The lid closes a drone's battery module for good and hangs it in the craft. Datum: y aft from the craft's middle, z up from the floor, in mm.

- Case: an ABS tray whose inner walls end at z = 13.4. Its rim is 12.3 from centre in front, 10.7 at y = 31, and ends at y = 47.3; a 9.6 wide notch in the tail holds a charging socket and needs closing above it.
- Craft's deck: z = 14.5 to 15.4, with four windows 4.3 wide at x = ±6.2, from y = −3.6 to 1.7 and 23.4 to 28.7. The module rises in, then slides 3.5 forward.
- A sprung tooth in the deck, 4 wide at (2.5, 13), reaches down to z = 13.75 and must hold the module.
- Connector 7.0 x 4.4 passes up at y = 38.3.
- The charge board, 18 wide with its top at z = 10.8, must not lift.
- The module weighs about 22 g. Nothing may stand above z = 20.
- 200,000 a year; avoid slides in the mould.

The deck's windows and the 3.5 mm slide call for hooks. Four rise from the plate, each 4 mm wide and 1.3 mm thick, and point forward. When home they reach 2.3 mm over the deck with 0.1 mm of play; slid back, they clear the windows' front edges.

Hooks would normally need slides. I put an opening in the plate under each one, so the core reaches the hook's underside from below and the mould opens straight.

The plate is 0.95 mm thick and lies inside the case's rim with 0.1 mm of play, on top of its walls, where it is welded; ABS matches the case. It ends 0.15 mm under the deck. One hole takes the tooth and holds the module at the end of its slide, another passes the connector. A tongue at the rear closes the notch over the charging socket, and two ribs reach down to z = 10.8 to keep the board on its ledges.

Ultrasonic welding needs energy directors: a flat underside would touch the wall tops all over, spread the energy and melt unevenly. So pointed ridges 0.3 mm high, with the right-angled tip usual for ABS, run under the plate along the middle of the case's wall and rib tops. The model shows the lid as moulded: the plate first stands 0.3 mm high on its ridges, and comes down to z = 13.4 as they melt in the weld.

The model, in build123d:

```python
"""Battery lid."""

from functools import cache
from math import hypot, radians, tan
from build123d import *

UP = (Align.CENTER, Align.CENTER, Align.MIN)
SIDES = (1, -1)
WALL = 0.9
DRAFT = 1.0
RIB_DRAFT = 0.7
SPLIT = 26.5
BELLY = [
    (-54, 13.0, 22.6, 7.5, 2.4, 0.55),
    (-48.5, 13.15, 20.7, 8.4, 4.9, 0.55),
    (-37, 13.5, 17.6, 9.6, 7.0, 0.3),
    (-30.5, 13.7, 12.3, 10.0, 7.0, 0.3),
    (-19.5, 13.6, 3.4, 9.8, 6.0, 0.5),
    (-13, 13.5, 2.6, 9.4, 3.7, 1),
    (27.5, 12.8, 2.6, 8.7, 3.7, 1),
    (54, 11.7, 2.6, 7.6, 3.7, 1),
]
BELLY_LEAN = 0.02
TAIL_TOP = [(24, 50.0), (31, 49.5), (38, 47.9), (45, 45.0)]
TAIL_BOTTOM = [(0, 42.5), (7, 46.6), (14, 48.4), (21, 49.4), (28, 50.0)]
TAIL_HALF, TAIL_ROUND = 14.5, 4.0
SCOOP_Y, SCOOP_R, SCOOP_Z, SCOOP_LEAN = -36.0, 13.4, 12.2, 12
FIT = 0.1
LEAD_IN = 0.3
BAY_FRONT = -13.4
BAY_SLANT = 1.7
BAY_TOP = 14.5
PACK_WALL = 0.95
PACK_GAP = 0.15
PACK_TOP, PACK_FRONT = BAY_TOP - PACK_GAP, BAY_FRONT + BAY_SLANT + 2 * PACK_GAP
LID_Z = PACK_TOP - PACK_WALL
SCALLOP_Y, SCALLOP_R, SCALLOP_X = 31.0, 20.0, 11.65  # finger grips: place, radius, and half width at their deepest
HOOKS = [(s * 6.2, y) for s in SIDES for y in (-3.5, 23.5)]  # at the front face of each post
HOOK_W, HOOK_T, HOOK_L, HOOK_Z = 4.0, 1.3, 2.4, BAY_TOP + WALL + FIT
DETENT_X = 2.5
DETENT_Y = 13.0
DETENT_W = 5.0
DETENT_BASE = 2.0
CELL_L = 42.0
GUARD_L = 2.5
CELL_PLAY = 0.35
CELL_Y = PACK_FRONT + WALL + CELL_PLAY + CELL_L / 2
CELL_END = CELL_Y + CELL_L / 2 + GUARD_L
BULKHEAD_Y = CELL_END + CELL_PLAY
CHARGE_Z, CHARGE_FRONT = 10.0, BULKHEAD_Y + WALL + 2 * FIT
USB_MOUTH_Y = 47.7
USB_OVERHANG = 0.7
USB_TAB_W = 9.2
CHARGE_HALF = [(9.0, CHARGE_FRONT), (9.0, 45.0), (USB_TAB_W / 2, 45.9), (USB_TAB_W / 2, USB_MOUTH_Y - USB_OVERHANG)]
BLADE_PLUG = (7.0, 4.4, 8.2)
BLADE_PLUG_Y = CHARGE_FRONT + 0.3 + BLADE_PLUG[1] / 2
CELL_LEAD_AT = (6.2, 38.3)
BOARD_T = 0.8
WELD_RIDGE_H = 0.3
WELD_RIDGES = [  # x, y, length: on the case's front wall, its bulkhead with gaps at the cell's leads, and its ribs
    (0, PACK_FRONT + WALL / 2, 23.6),
    (0, BULKHEAD_Y + WALL / 2, 10.0),
    *[(s * 9.0, BULKHEAD_Y + WALL / 2, 3.2) for s in SIDES],
    *[(s * 11.0, CELL_Y + t * CELL_L / 3.5, 0.9) for s in SIDES for t in (-1, 0, 1)],
    *[(s * 10.0, CELL_LEAD_AT[1] + 4, 1.2) for s in SIDES],
]


def across(y):
    """Sketch plane across the craft at y, with x to the side and z up."""
    return Plane.XZ.offset(-y)


def level(z):
    return Plane.XY.offset(z)


@cache
def tail_end(way, inset=0.0):
    """All that lies behind the rounded tail, above (way 1) or below (way -1) the split."""
    with BuildPart() as body:
        for z, y in TAIL_TOP if way > 0 else TAIL_BOTTOM:
            y -= inset * 1.1
            with BuildSketch(level(z)):
                with BuildLine():
                    Bezier((-TAIL_HALF, y - TAIL_ROUND), (-0.7 * TAIL_HALF, y + TAIL_ROUND / 3), (0.7 * TAIL_HALF, y + TAIL_ROUND / 3), (TAIL_HALF, y - TAIL_ROUND))
                    Polyline((TAIL_HALF, y - TAIL_ROUND), (TAIL_HALF, 60), (-TAIL_HALF, 60), (-TAIL_HALF, y - TAIL_ROUND))
                make_face()
        loft()
    return body.part


@cache
def belly(inset=0.0):
    """The body below the split: chin, ramp with the camera's scoop, and the cell's trough."""
    with BuildPart() as body:
        for k, (y, half, keel, flat, corner, full) in enumerate(BELLY):
            near = BELLY[max(k - 1, 0):k + 2]
            steep = max(hypot(1, (b[2] - a[2]) / (b[0] - a[0])) for a, b in zip(near, near[1:]))
            low = (flat - 0.3 * inset * (1 - full), keel + inset * steep)
            shoulder_z = keel + corner + inset * (steep - full)
            shoulder = (half - inset - BELLY_LEAN * (SPLIT - shoulder_z), shoulder_z)
            pull = 0.5 + full / 2
            knee = (low[0] + pull * (shoulder[0] - low[0]), shoulder_z + pull * (low[1] - shoulder_z))
            with BuildSketch(across(y)):
                with BuildLine():
                    for s in SIDES:
                        Line((s * (half - inset), SPLIT), (s * shoulder[0], shoulder_z))
                        Bezier(*[(s * x, z) for x, z in (shoulder, knee, low)])
                    Line((-low[0], low[1]), low)
                    Line((inset - half, SPLIT), (half - inset, SPLIT))
                make_face()
        loft(ruled=True)
        add(tail_end(-1, inset), mode=Mode.SUBTRACT)
        with Locations((0, SCOOP_Y, 0)):
            Cone(SCOOP_R + inset + SCOOP_Z * tan(radians(SCOOP_LEAN)), SCOOP_R + inset * (1 - tan(radians(SCOOP_LEAN))), SCOOP_Z + inset, align=UP, mode=Mode.SUBTRACT)
    return body.part


@cache
def pack_body(inset=0.0):
    """The belly with the module's two finger grips."""
    with BuildPart() as body:
        add(belly(inset))
        with Locations(*[(s * (SCALLOP_X + SCALLOP_R), SCALLOP_Y, 0) for s in SIDES]):
            high = BAY_TOP + 2
            Cone(SCALLOP_R + inset + BELLY_LEAN * high, SCALLOP_R + inset, high, align=UP, mode=Mode.SUBTRACT, rotation=(0, 0, 90))
    return body.part


@cache
def usb_notch(gap=0.0):
    """The opening for the charging socket and its tab in the module's tail; a tongue of the lid closes it from above."""
    with BuildPart() as body:
        with BuildSketch(level(CHARGE_Z - 2 * FIT)):
            with Locations((0, USB_MOUTH_Y)):
                Rectangle(USB_TAB_W + 2 * (gap + FIT), 4)
        extrude(amount=5, taper=-DRAFT)
    return body.part


@cache
def hook_windows(grow=0.0):
    """The openings in the lid through which the mould reaches the undersides of the hooks."""
    with BuildPart() as body:
        with BuildSketch(level(HOOK_Z + grow)):
            with Locations(*[(x, y + grow) for x, y in HOOKS]):
                Rectangle(HOOK_W + 0.2, HOOK_L + 0.3, align=(Align.CENTER, Align.MAX))
        extrude(amount=LID_Z - HOOK_Z - 0.5)
    return body.part


@cache
def make_battery_lid():
    # Lies inside the case's rim, on its walls and ribs
    with BuildPart() as lid:
        add(pack_body(PACK_WALL + FIT))
        with BuildPart():
            add(usb_notch())
            add(pack_body(), mode=Mode.INTERSECT)
        with Locations((0, PACK_FRONT, LID_Z)):
            Box(40, 70, PACK_WALL, align=(Align.CENTER, Align.MIN, Align.MIN), mode=Mode.INTERSECT)
        add(hook_windows(), mode=Mode.SUBTRACT)
        for x, y in HOOKS:
            with BuildSketch(Plane.YZ.offset(x)):
                tip, top = y - HOOK_L, HOOK_Z + HOOK_T
                Polygon((y, LID_Z), (y + HOOK_T, LID_Z), (y + HOOK_T, top - LEAD_IN), (y + HOOK_T - LEAD_IN, top), (tip, top), (tip, HOOK_Z + 0.4), (tip + 0.7, HOOK_Z), (y, HOOK_Z), align=None)
            extrude(amount=HOOK_W / 2, both=True)
        with BuildSketch(level(LID_Z)):  # holes for the plug and the detent's tooth
            with Locations((0, BLADE_PLUG_Y)):
                Rectangle(BLADE_PLUG[0] + 2 * FIT, BLADE_PLUG[1] + 2 * FIT)
            with Locations((DETENT_X, DETENT_Y - DETENT_BASE / 2 + PACK_GAP - 0.05)):
                Rectangle(DETENT_W - 0.4, DETENT_BASE + 0.4, align=(Align.CENTER, Align.MIN))
        extrude(amount=PACK_WALL, mode=Mode.SUBTRACT)
        with BuildSketch(level(LID_Z)):  # two ribs hold the board down on its ledges
            with Locations(*[(s * (CHARGE_HALF[0][0] - 0.7), CELL_LEAD_AT[1]) for s in SIDES]):
                Rectangle(PACK_WALL + 2 * FIT, 3)
        extrude(amount=CHARGE_Z + BOARD_T - LID_Z, taper=RIB_DRAFT)
        for x, y, length in WELD_RIDGES:  # energy directors, which melt down in the weld
            with BuildSketch(Plane.YZ.offset(x)):
                Polygon((y - WELD_RIDGE_H, LID_Z), (y, LID_Z - WELD_RIDGE_H), (y + WELD_RIDGE_H, LID_Z), align=None)
            extrude(amount=length / 2, both=True)
    return lid.part


result = make_battery_lid()
```
